- Frame inside a robot forearm's cover for cable entry, user panel and small electrics. 600 a year.
- Datum: elbow axis, forearm's underside, x forward.
- Stands on two faces: 32 high with M4 at x -53, y ±14, and 78 high with M4 at x 378, y ±22.
- Conduit swivel on the elbow axis at 255 high: four M4 at x ±13.75, y ±23.8, with a 32 mm cable hole. It carries about 2 kg.
- Status lamp at x 72, M12. Two M4 cover fixings at x -28, y ±28.
- User panel 162 x 76, falling forward at 15°, underside centred at x 267, 208 high; M3 at ±75, ±28; its fittings reach 13 mm below it.
- Circuit board 76 x 44, holes 68 x 36; two in-line connectors; an earth stud.
- Motors to clear: 80 square on the elbow axis up to 152; 60 square at x 179 up to 213; at x 98 up to 216.

Everything here sits on one line along the forearm, so a single strip can carry it: 3 mm DC01, 76 mm wide like the panel, laser cut and bent five times. It makes a foot, a leg, a level top, a slope at 15°, a second leg and a foot. Separate brackets would each need their own seat and alignment.

Both feet point outward, so their screws are reached from above. The rear leg passes the elbow motor with 1 mm of air, and the slope clears the motor at x 179 by about 7 mm.

The panel lies directly on the slope. A window of 130 x 56 mm lets its fittings through and leaves 10 mm of steel along each side. The front leg is free, so it takes the circuit board upright, with its middle 128 high. The board's two lower holes then begin 8 mm from the foot's bend, where 3 mm sheet wants 6. With the board 5 mm lower they would begin 3 mm from it: bending would pull them out of round, and pressed-in standoffs would hold badly.

Threads for panel and connectors are tapped in the 3 mm sheet in a jig after bending, so bend errors don't shift them; the earth stud is pressed into a plain hole. The rear foot's two screw holes begin less than 4 mm from its bend and can't move, so they are drilled in the same jig, after bending. Zinc plating keeps the earth contact sound.

The model, in FreeCAD:

```python
"""Harness bracket."""

import FreeCAD as App
import Part
from FreeCAD import Vector
from math import cos, radians, sin, tan

UP, DOWN, AHEAD = Vector(0, 0, 1), Vector(0, 0, -1), Vector(1, 0, 0)
CLEAR = {3: 3.4, 4: 4.5, 5: 5.5, 6: 6.6, 8: 9}
OVERRUN = 1


def hole(at, way, d, depth):
    """A drill for a through hole, running past both faces of the sheet."""
    return Part.makeCylinder(d / 2, depth + 2 * OVERRUN, at - way * OVERRUN, way)


def holes(spots, z, way, d, depth):
    return [hole(Vector(x, y, z), way, d, depth) for x, y in spots]


def holes_in(plane, spots, d, depth):
    way = plane.Rotation.multVec(DOWN)
    return [hole(plane.multVec(Vector(x, y, 0)), way, d, depth) for x, y in spots]


def offset(plane, distance):
    return plane * App.Placement(Vector(0, 0, distance), App.Rotation())


def polar(r, angle, x=0):
    return x + r * cos(radians(angle)), r * sin(radians(angle))


def both_sides(*spots):
    return [(x, side * y) for x, y in spots for side in (1, -1)]


def corners(x, y, middle=0):
    return both_sides((middle + x, y), (middle - x, y))


CABLE_WAY = 32
PANEL_THREAD = 12
BOARD_SPOTS = corners(34, 18)
STANDOFF_D = 4.2
SEAT_DEPTH = 2
SWIVEL_HEX = 55
ELBOW_SWIVEL_SPOTS = both_sides(polar(SWIVEL_HEX / 2, 60), polar(SWIVEL_HEX / 2, 120))
FRAME_H = 85
FRAME_PAD = 14
ELBOW_SEAT = FRAME_PAD - SEAT_DEPTH
ELBOW_FLANGE_T = 20
HARNESS_REAR_SPOTS = both_sides((-53, 14))
BRIDGE_Z = 68
BRIDGE_T = 10
HARNESS_FRONT_SPOTS = both_sides((378, 22))
COVER_H = 175
CREASE_X, SLOPE = 110, 15
COVER_SLOPE = App.Placement(Vector(CREASE_X, 0, COVER_H), App.Rotation(Vector(0, 1, 0), SLOPE))
WINDOW_U = 165
WINDOW_L = 130
PANEL_DEPTH = 7
LAMP_X = 72
COVER_TOP_SPOTS, COVER_STANDOFF = both_sides((-28, 28)), (7.1, 8)
HARNESS_T, HARNESS_W, HARNESS_TOP, HARNESS_LEGS, HARNESS_FEET = 3, 76, 255, (-42.5, 363), (-61, 386)
PANEL_FACE = App.Placement(COVER_SLOPE.multVec(Vector(WINDOW_U, 0, -PANEL_DEPTH)) + Vector(0, 0, FRAME_H), COVER_SLOPE.Rotation)
PANEL_T = 3
PANEL_SPOTS = corners(75, 28)
HARNESS_WINDOW = (WINDOW_L, 56)
CONNECTOR_FACE = offset(PANEL_FACE, -PANEL_T - HARNESS_T)
CONNECTOR_SPOTS = {15: (-134, -27), 9: (-134, 27)}
CONNECTOR_TAPS = holes_in(offset(CONNECTOR_FACE, HARNESS_T), CONNECTOR_SPOTS.values(), 3, HARNESS_T)
BRAKE_BOARD_FACE = App.Placement(Vector(HARNESS_LEGS[1] - HARNESS_T / 2, 0, 128), App.Rotation(Vector(0, 1, 0), -90))  # so high that the lower standoffs' holes keep 6 or more from the foot's bend


def harness_line():
    """The middle line of the bent strip, from the rear foot to the front one."""
    half, on_slope = HARNESS_T / 2, offset(PANEL_FACE, -PANEL_T - HARNESS_T / 2).Base
    rear, top, front, fall = ELBOW_SEAT + ELBOW_FLANGE_T + half, HARNESS_TOP - half, BRIDGE_Z + BRIDGE_T + half, tan(radians(SLOPE))
    return [(HARNESS_FEET[0], rear), (HARNESS_LEGS[0], rear), (HARNESS_LEGS[0], top), (on_slope.x - (top - on_slope.z) / fall, top),
            (HARNESS_LEGS[1], on_slope.z - (HARNESS_LEGS[1] - on_slope.x) * fall), (HARNESS_LEGS[1], front), (HARNESS_FEET[1], front)]


HARNESS_FOOT_HOLES = (holes(HARNESS_REAR_SPOTS, ELBOW_SEAT + ELBOW_FLANGE_T + HARNESS_T, DOWN, CLEAR[4], HARNESS_T)
                      + holes(HARNESS_FRONT_SPOTS, BRIDGE_Z + BRIDGE_T + HARNESS_T, DOWN, CLEAR[4], HARNESS_T))
HARNESS_SWIVEL_HOLES = holes(ELBOW_SWIVEL_SPOTS, HARNESS_TOP - HARNESS_T, UP, CLEAR[4], HARNESS_T)
HARNESS_WAY = holes([(0, 0)], HARNESS_TOP, DOWN, CABLE_WAY, HARNESS_T)
HARNESS_LAMP_HOLE = holes([(LAMP_X, 0)], HARNESS_TOP, DOWN, PANEL_THREAD + 0.5, HARNESS_T)
HARNESS_TAPS = holes_in(offset(PANEL_FACE, -PANEL_T), PANEL_SPOTS, 3, HARNESS_T)
HARNESS_EARTH = [hole(Vector(HARNESS_LEGS[0] - HARNESS_T / 2, 0, 185), AHEAD, 4, HARNESS_T)]
HARNESS_STANDOFFS = (holes_in(BRAKE_BOARD_FACE, BOARD_SPOTS, STANDOFF_D, HARNESS_T)
                     + holes(COVER_TOP_SPOTS, HARNESS_TOP, DOWN, COVER_STANDOFF[0], HARNESS_T))


def left_of(way):
    return Vector(-way.z, 0, way.x)


def strip(line, thickness, radius):
    """The side view of bent sheet, round its middle line."""
    points = [Vector(x, 0, z) for x, z in line]
    first_way = (points[1] - points[0]).normalize()
    last_way = (points[-1] - points[-2]).normalize()
    middle = radius + thickness / 2
    edges, starts, ends = [], [], []
    for shift in (thickness / 2, -thickness / 2):
        start = points[0] + left_of(first_way) * shift
        starts.append(start)
        for before, bend, after in zip(points, points[1:], points[2:]):
            u, v = (bend - before).normalize(), (after - bend).normalize()
            sine = u.x * v.z - u.z * v.x
            turn = 1 if sine > 0 else -1
            r = middle - turn * shift
            centre = bend + (v - u) * (middle / abs(sine))
            arc_start = centre - left_of(u) * (turn * r)
            arc_middle = centre - (v - u).normalize() * r
            arc_end = centre - left_of(v) * (turn * r)
            edges.append(Part.LineSegment(start, arc_start).toShape())
            edges.append(Part.Arc(arc_start, arc_middle, arc_end).toShape())
            start = arc_end
        end = points[-1] + left_of(last_way) * shift
        edges.append(Part.LineSegment(start, end).toShape())
        ends.append(end)
    edges.append(Part.LineSegment(*starts).toShape())
    edges.append(Part.LineSegment(*ends).toShape())
    return Part.Face(Part.Wire(Part.sortEdges(edges)[0]))


def harness_window():
    length, width = HARNESS_WINDOW
    depth = 2 * (PANEL_T + HARNESS_T)
    window = Part.makeBox(length, width, depth, Vector(-length / 2, -width / 2, -depth))
    upright = [e for e in window.Edges if e.BoundBox.ZLength > depth / 2]
    return window.makeFillet(4, upright).transformed(PANEL_FACE.toMatrix())


def make_harness_bracket():
    side_view = strip(harness_line(), HARNESS_T, HARNESS_T)
    bracket = side_view.translated(Vector(0, -HARNESS_W / 2, 0)).extrude(Vector(0, HARNESS_W, 0))
    bracket = bracket.cut(harness_window())
    return bracket.cut(HARNESS_FOOT_HOLES + HARNESS_SWIVEL_HOLES + HARNESS_WAY + HARNESS_LAMP_HOLE
                       + HARNESS_TAPS + CONNECTOR_TAPS + HARNESS_EARTH + HARNESS_STANDOFFS)


result = make_harness_bracket()
Part.show(result)
```
